In ring-spreading pliers this piece ties the tail of a jaw to a handle and pulls it along, with up to 550 N in tension. It turns by up to 23° on two rivet shoulders 15 mm apart, each 3.9 mm in diameter and 2.15 mm long between a plate and a 6 mm head, and must stay free to turn after the rivets are set. The tool gets an oily rag and no other care; 40,000 links are needed a year, and holes cannot be ground after heat treatment.

A flat strip with two holes is enough for a pure pull. I take 2 mm C45, which leaves 0.15 mm of end play under the rivet heads, so setting a rivet cannot clamp the link.

The holes are 4 mm, twice the thickness, so they can be punched. Hole and outline come from one stroke of a compound die, which keeps the 15 mm pitch the same on every piece. The 0.1 mm of play on the shoulders allows for holes that are not ground.

The ends are round and the link is 10.2 mm wide. That leaves 3.1 mm of metal beside each hole, about 1.5 times the thickness, which the die needs for a clean web. Strength follows easily: 550 N over 2 × 6.2 mm is 44 MPa. Hardening to about 44 HRC is for wear in the holes.

The model, in CadQuery:

```python
"""Link."""

import cadquery as cq

LINK_T = 2
LINK_PITCH = 15
LINK_W = 10.2
LINK_HOLE = 4

result = (
    cq.Workplane("XY")
    .slot2D(LINK_PITCH + LINK_W, LINK_W)
    .pushPoints([(-LINK_PITCH / 2, 0), (LINK_PITCH / 2, 0)])
    .circle(LINK_HOLE / 2)
    .extrude(LINK_T)
)
```
